Design the body and rail of a small linear module; we need 2,000 a year. Datum is the middle of the base: x across, y along, z up, in mm.

Two carriages run inside on 3 mm balls, in rows at x ±19, z 9.4 and 13.6. Each row bears at 45° on the ridge between the two. The balls bear as far as y ±69. The carriage bodies are 37 wide and reach down to z 6.7. Beside each row, 0.6 wires reach out to x 21.45, and 0.8 high tongues to x 20.85. Rubber lips wipe floor and walls, and enter from the ends.

End blocks sit against y ±80. Their M3 screws reach 6 in, at x ±21.8, z 16.5 and x ±19.5, z 4. Plates pass overhead at z 26. M4 cap screws, put in from above on 25 x 100, hold it to a base plate.

Each carriage presses with up to 1,185 N, spread over 36 mm of length.

Rail and beam can be one piece, so I start from drawn channel in 100Cr6. It is milled soft, induction hardened along the raceways only, and ground. The upper end threads pass 1.0 mm from the grooves, so the hardening must stop at y ±70. That is past the balls' reach and 2.5 mm short of the threads, which stay soft.

The section is 50 x 22, with a trough 39 wide that leaves 1 mm beside the carriages. Walls are 5.5 and the floor is 6. The grooves have a radius of 1.56, 0.52 of the ball. Their centres are shifted so that the balls bear at 45° on the ridge.

Behind each groove a relief 1.2 high runs out to x 21.7 and clears wires and tongues. It leaves 3.0 mm of wall at the thinnest. The outward push of 593 N a side gives at most 593 x 4.6 x 6/(36 x 3.0²) = 51 MPa there.

Counterbores 4.2 deep sink the M4 heads 0.2 below the floor, so the carriages pass over them. Grooves and trough widen at both ends to let balls and lips in.

The model, in FreeCAD:

```python
"""Frame."""

import math
import FreeCAD as App
import Part
from FreeCAD import Vector

M3 = 3
M3_CORE = 2.5
DRILL_POINT = 118
LEAD_IN = 0.3
FRAME_L, FRAME_W, FRAME_H = 160, 50, 22
FLOOR, TROUGH_W, TROUGH_R = 6, 39, 2.286
TROUGH_BEVEL, TOP_BEVEL, FOOT_BEVEL = 2.5, 0.5, 3
TROUGH_LEAD = 0.4  # lets the wipers' lips in at the frame's ends
BAND_Z, BAND_STEP = 9, 0.3  # the ground reference band stands proud of the side below it
SOLE_RELIEF_W, SOLE_RELIEF = 16, 0.3
MOUNT_X, MOUNT_Y, MOUNT_D, MOUNT_SINK_D, MOUNT_SINK = 25, 100, 4.5, 8, 4.2  # for ISO 4762 M4, reached with the carriages run to the other end
END_SCREWS = [(side * x, z) for x, z in ((21.8, 16.5), (19.5, 4)) for side in (1, -1)]
END_THREAD, END_DRILL = 7.5, 9
BALL_D = 3
ROW_X = 19
ROW_Z = 11.5
ROW_PITCH = 4.2
ROWS = [ROW_Z - ROW_PITCH / 2, ROW_Z + ROW_PITCH / 2]
RACE_R, CONTACT = 0.52 * BALL_D, 45
RACE_SHIFT = (RACE_R - BALL_D / 2) * math.sin(math.radians(CONTACT))
FRAME_RUN_IN = [(LEAD_IN, 0), (0, 1.5)]
WIRE_SLOT, WIRE_RELIEF_X = 1.2, 21.7
DOWN = Vector(0, 0, -1)
FORE = Vector(0, 1, 0)
AFT = Vector(0, -1, 0)


def at_y(y, spots):
    return [Vector(x, y, z) for x, z in spots]


def mirrored(half):
    """The whole outline from the corners of its right half."""
    return [*half, *((-x, z) for x, z in reversed(half))]


def polygon_face(points):
    return Part.Face(Part.makePolygon([*points, points[0]]))


def point_length(d):
    return d / 2 / math.tan(math.radians(DRILL_POINT / 2))


def holes(mouths, way, *steps, lead=0.0, point=False):
    """Stepped holes from each mouth along way; steps are (diameter, depth), the widest first."""
    tools = []
    for mouth in mouths:
        for d, depth in steps:
            tools.append(Part.makeCylinder(d / 2, depth, mouth, way))
        if lead:
            tools.append(Part.makeCone(steps[0][0] / 2 + lead, steps[0][0] / 2, lead, mouth, way))
        if point:
            tools.append(Part.makeCone(d / 2, 0, point_length(d), mouth + way * depth, way))
    return tools


def race_centres(outward):
    """x and z of the four arcs; outward is 1 in the frame and -1 in a carriage."""
    shift = outward * RACE_SHIFT
    return [(side * (ROW_X - shift), ROW_Z + row * (ROW_PITCH / 2 + shift)) for side in (1, -1) for row in (-1, 1)]


def race_profile(length, run_in):
    """Radius and y along a raceway, from end to end."""
    half = [(RACE_R + wider, length / 2 - inward) for wider, inward in run_in]
    return [*((r, -y) for r, y in half), *reversed(half)]


def raceways(outward, length, run_in):
    outline = [(0, -length / 2), *race_profile(length, run_in), (0, length / 2)]
    profile = polygon_face([Vector(r, y, 0) for r, y in outline])
    groove = profile.revolve(Vector(0, 0, 0), Vector(0, 1, 0), 360)
    return [groove.translated(centre) for centre in at_y(0, race_centres(outward))]


def trough_lead():
    """The flare of the frame's hollow at its +y end, carried on past its top."""
    width = TROUGH_W + 2 * TROUGH_LEAD
    inner = FRAME_L / 2 - 2 * TROUGH_LEAD
    flare = Part.makeBox(width, 4 * TROUGH_LEAD, FRAME_H, Vector(-width / 2, inner, FLOOR - TROUGH_LEAD))
    corners = [e for e in flare.Edges if abs(e.CenterOfMass.y - FRAME_L / 2) < 0.01]
    flare = flare.makeFillet(TROUGH_R + TROUGH_LEAD, corners)
    rim = [e for e in flare.Edges if abs(e.CenterOfMass.y - inner) < 0.01]
    return flare.makeChamfer(2 * TROUGH_LEAD, rim)


side, wall, foot = FRAME_W / 2, TROUGH_W / 2, FRAME_W / 2 - BAND_STEP
section = polygon_face(at_y(-FRAME_L / 2, mirrored([
    (SOLE_RELIEF_W / 2, SOLE_RELIEF), (SOLE_RELIEF_W / 2, 0), (foot - FOOT_BEVEL, 0), (foot, FOOT_BEVEL),
    (foot, BAND_Z), (side, BAND_Z), (side, FRAME_H - TOP_BEVEL), (side - TOP_BEVEL, FRAME_H),
    (wall + TROUGH_BEVEL, FRAME_H), (wall, FRAME_H - TROUGH_BEVEL), (wall, FLOOR)])))
frame = section.extrude(Vector(0, FRAME_L, 0))
frame = frame.makeFillet(TROUGH_R, [
    e for e in frame.Edges
    if abs(e.CenterOfMass.z - FLOOR) < 0.01 and abs(abs(e.CenterOfMass.x) - wall) < 0.01])

frame = frame.cut(raceways(1, FRAME_L, FRAME_RUN_IN))

# the retaining wires and the end caps' tongues run in these reliefs
frame = frame.cut([
    Part.makeBox(2 * WIRE_RELIEF_X, FRAME_L, WIRE_SLOT, Vector(-WIRE_RELIEF_X, -FRAME_L / 2, z - WIRE_SLOT / 2))
    for z in ROWS])

mounts = [Vector(i * MOUNT_X / 2, j * MOUNT_Y / 2, FLOOR) for i in (1, -1) for j in (1, -1)]
frame = frame.cut(holes(mounts, DOWN, (MOUNT_SINK_D, MOUNT_SINK), (MOUNT_D, FLOOR), lead=LEAD_IN))
for y, way in ((FRAME_L / 2, AFT), (-FRAME_L / 2, FORE)):
    frame = frame.cut(holes(at_y(y, END_SCREWS), way, (M3, END_THREAD), (M3_CORE, END_DRILL), point=True))

lead = trough_lead()
frame = frame.cut([lead, lead.rotated(Vector(0, 0, 0), Vector(0, 0, 1), 180)])

result = frame.removeSplitter()
Part.show(result)
```
